Please design the piece that closes the side of a transfer cart's deck along one end section, and that an emergency stop button's pipe passes through.

Datum: the corner where the deck's underside, the cart's side face and the seam of the deck meet.

- Length: from the seam to the end beam's inner face, 1,810 along. Seen from outside, the end beam is on the left.
- Depth: the end beam's lower edge is 190 below the deck's underside, and the side should line up with it.
- Inside: the girder's web stands 60 in from the side face. The gap below should be closed, so that scale and feet stay out.
- Pipe: 38 outside diameter, square to the side, axis 1,530 along and 40 below. The frame lies upside down during welding, so the pipe drops toward the deck.
- Slot: 100 long and 20 high, through the side face, its middle 540 along and 28 below, as in the cart's other three end sections.

It carries no coil load, but trucks will bump it. It is painted with the frame. Quantity: 40 a year.

A side face and a floor under the gap are wanted, and one bend gives both. Two flat strips would need a long corner weld on the edge that everyone sees and bumps.

The beam is 8 mm S235 sheet, laser cut and bent once into an angle 1,810 long, 190 deep, with a return of 60 that meets the girder's web. The inner radius is 10 and the outer 18, so the lower edge is round. Mild steel will do, since no coil load passes through it.

The pipe's hole is 40 across for a 38 pipe. Its centre is 41 below the deck, 1 lower than the pipe's, because the pipe rests on the deck's side of the hole during welding. A slot of 100 x 20 lies 540 from the seam. Hole and slot are cut in the flat, well away from the bend.

CAD program (OpenSCAD, mm):

```openscad
// Edge beam far stop.
//
// The origin is on the side face at the deck's underside, halfway along the beam: 905 from the seam.
// x runs toward the end beam, y up and z into the cart.

$fn = 96;
eps = 0.01;

DECK_L = 7200;
DECK_W = 2100;
DECK_TOP = 670;
EDGE_DEPTH = 210;
PLATE = 20;
SEAM_Y = 1770;
UNDER = DECK_TOP - PLATE;
EDGE_Z = DECK_TOP - EDGE_DEPTH;
END_Y = DECK_L / 2 - PLATE;
EDGE_T = 8;
EDGE_R = 10;
EDGE_SLOT_Y = 2310;
EDGE_SLOT_Z = 622;
EDGE_SLOT = [100, 20];
WHEEL_X = 765;
BOX_OFFSET = 165;
WEB_OFFSET = 50;
OUTER_WEB_X = WHEEL_X + BOX_OFFSET + WEB_OFFSET;
SIDE_X = OUTER_WEB_X + PLATE / 2;
CABLE_PIPE = [38, 8];
// at both ends of the left edge, 600 or more above the floor as ISO 13850 asks
STOP_BUTTON_Y = 3300;
STOP_BUTTON_Z = 610;
PIPE_PLAY = 2;  // a tube lies on the deck's side of its holes while the frame is welded upside down

SHALLOW = UNDER - EDGE_Z;
STOP_PIPE_LEVEL = STOP_BUTTON_Z - PIPE_PLAY / 2 - UNDER;
EDGE_RETURN = DECK_W / 2 - SIDE_X;
EDGE_END_L = END_Y - SEAM_Y;
EDGE_SLOT_X = EDGE_SLOT_Y - SEAM_Y - EDGE_END_L / 2;
EDGE_STOP_X = STOP_BUTTON_Y - SEAM_Y - EDGE_END_L / 2;
length = EDGE_END_L;
slot_x = EDGE_SLOT_X;
stop_x = EDGE_STOP_X;

module through(d) {
    cylinder(d = d, h = 200, center = true);
}

module slot(size) {
    hull()
        for (side = [-1, 1])
            translate([side * (size[0] - size[1]) / 2, 0])
                circle(d = size[1]);
}

function arc(c, r, from, to, steps = 24) =
    [for (i = [0 : steps])
        let (a = from + (to - from) * i / steps)
        c + r * [cos(a), sin(a)]];

module section() {
    bend = [EDGE_R + EDGE_T - SHALLOW, EDGE_R + EDGE_T];
    polygon(concat(
        [[0, 0], [0, EDGE_T]],
        arc(bend, EDGE_R, 270, 180),
        [[EDGE_T - SHALLOW, EDGE_RETURN], [-SHALLOW, EDGE_RETURN]],
        arc(bend, EDGE_R + EDGE_T, 180, 270)
    ));
}

difference() {
    rotate([90, 0, 90])
        linear_extrude(height = length, center = true)
            section();

    translate([slot_x, EDGE_SLOT_Z - UNDER, -eps])
        linear_extrude(height = EDGE_T + 2 * eps)
            slot(EDGE_SLOT);

    translate([stop_x, STOP_PIPE_LEVEL, 0])
        through(CABLE_PIPE[0] + PIPE_PLAY);
}
```
